Two wire baskets are lowered side by side into a stainless drip tray. Something has to stand between them, so that each finds its own place and neither drifts towards the other.

Datum: the middle of the tray's floor; x runs across, from basket to basket.

- Basket centres are at x = ±205 mm. Each basket is 323 mm wide.
- Below 50 mm the baskets' feet taper inward by 20 mm a side.
- The upright wires that face the gap stand 276 mm to each side of the middle, along the baskets.
- The tray's floor is 1.5 mm stainless steel, 790 mm long.
- A basket may push sideways with 150 N.
- It stays wet with washing liquid and is hosed out.
- Five a year.

Between the baskets there is 87 mm. An 80 mm wide channel, open side down, leaves 3.5 mm to each, enough to lower them freely.

Height matters because the feet taper: a guide lower than 50 mm would meet only the narrow part. At 70 mm the channel catches 20 mm of the full-width uprights. Its length of 620 mm carries it 34 mm past those uprights at each end.

It is folded from 1.5 mm stainless 304, like the tray, and welded to its floor along the flanges' edges. The rounded top edges lead a basket down.

If 100 mm of its length takes the 150 N, each wall bends with 75 x 35 = 2,600 N mm on 38 mm³, or about 68 MPa.

The model, in CadQuery:

```python
"""Tray ridge."""

import cadquery as cq

T15 = 1.52
RIDGE_W = 80
RIDGE_H = 70
RIDGE_L = 620


def make_tray_ridge():
    """A channel between the baskets, open downward in the tray but drawn upside down: the origin is in the middle of
    its top face, and z points to the tray's floor. It leaves each 3.5 inward, and the tray's walls leave 7 outward."""
    inside = (
        cq.Workplane("XY", origin=(0, 0, T15))
        .box(RIDGE_W - 2 * T15, RIDGE_L, RIDGE_H - T15, centered=(True, True, False))
        .edges("|Y and <Z")
        .fillet(T15)
    )
    return (
        cq.Workplane("XY")
        .box(RIDGE_W, RIDGE_L, RIDGE_H, centered=(True, True, False))
        .edges("|Y and <Z")
        .fillet(2 * T15)
        .cut(inside)
    )


result = make_tray_ridge()
```
